- One sheet of the stator core in a thumb-sized brushless motor whose magnets turn round the outside.
- Eleven sheets make a core about 4 mm high; four motors a craft, so 132,000 sheets a year.
- Inside: bonded on a tube of 4.96 mm diameter.
- Outside: twelve magnets, their inner faces on an 11.4 mm circle.
- Winding: three phases, nine coils of 11 turns of 0.22 mm wire, laid in from outside over a 0.1 mm coating.
- The field changes at up to 1.9 kHz.
- All sheets must be stacked in the same angular position.
- The thinnest electrical steel in store is 0.35 mm.

At 1.9 kHz eddy losses matter, and they grow with the square of sheet thickness, so I take the thinnest steel in store, 0.35 mm M270-35A. This number of sheets calls for a progressive die.

The outside diameter is 11 mm, which leaves an air gap of 0.2 mm to the magnets. The bore is 5 mm, with 0.04 mm of play for the bond.

Nine coils need nine teeth. Each is 1.1 mm wide, and its flux splits to both sides at the root, so the ring behind the slots can be about half as thick: 0.6 mm. A slot has roughly 3 mm² for 22 wires, which hold 0.84 mm² of copper. Its mouth is 0.6 mm wide, so the coated slot still lets a 0.22 mm wire in, while the tooth tips cover most of the rim.

A round notch in the bore clocks the sheets on the stacking mandrel. It lies under a tooth, where the ring has steel to spare.

The model, in FreeCAD:

```python
"""Lamination."""

import math

import FreeCAD as App
import Part
from FreeCAD import Vector

TUBE_D = 5
STATOR_D = 11
SLOTS = 9
TOOTH_W = 1.1
YOKE_R = 3.1
SHOE_R = 4.8
SLOT_MOUTH = 0.6
LAMINATION_T = 0.35
KEY_D, KEY_ANGLE = 0.7, 180  # notch under a tooth, by which the stacking mandrel clocks every sheet


def turned(u, v, angle, about=(0, 0)):
    a = math.radians(angle)
    return about[0] + u * math.cos(a) - v * math.sin(a), about[1] + u * math.sin(a) + v * math.cos(a)


def rounded(corners):
    """A face through corners (x, y, radius), anticlockwise."""
    points = [Vector(x, y, 0) for x, y, r in corners]
    bends = []  # start, middle and end of each corner
    for i, (x, y, r) in enumerate(corners):
        p = points[i]
        if not r:
            bends.append((p, p, p))
            continue
        back = (points[i - 1] - p).normalize()
        ahead = (points[(i + 1) % len(points)] - p).normalize()
        half_angle = back.getAngle(ahead) / 2
        setback = r / math.tan(half_angle)
        middle = p + (back + ahead).normalize() * (r / math.sin(half_angle) - r)
        bends.append((p + back * setback, middle, p + ahead * setback))
    edges = []
    for i, (start, middle, end) in enumerate(bends):
        edges.append(Part.makeLine(bends[i - 1][2], start))
        if corners[i][2]:
            edges.append(Part.Arc(start, middle, end).toShape())
    return Part.Face(Part.Wire(edges))


def slot_corners():
    """One winding slot about +x, (x, y, radius), running out past the rim."""
    lean = 180 / SLOTS
    half = [
        (*turned(YOKE_R, -TOOTH_W / 2, lean), 0.2),
        (*turned(SHOE_R, -TOOTH_W / 2, lean), 0.2),
        (SHOE_R + 0.3, SLOT_MOUTH / 2, 0),
        (STATOR_D / 2 + 0.4, SLOT_MOUTH / 2, 0),
    ]
    return [(x, -y, r) for x, y, r in half] + half[::-1]


slot = rounded(slot_corners()).extrude(Vector(0, 0, LAMINATION_T))

lamination = Part.makeCylinder(STATOR_D / 2, LAMINATION_T)
lamination = lamination.cut(Part.makeCylinder(TUBE_D / 2, LAMINATION_T))
for i in range(SLOTS):
    lamination = lamination.cut(slot.rotated(Vector(0, 0, 0), Vector(0, 0, 1), i * 360 / SLOTS))
key = Part.makeCylinder(KEY_D / 2, LAMINATION_T, Vector(*turned(TUBE_D / 2, 0, KEY_ANGLE), 0))
lamination = lamination.cut(key).removeSplitter()

result = lamination
Part.show(result)
```
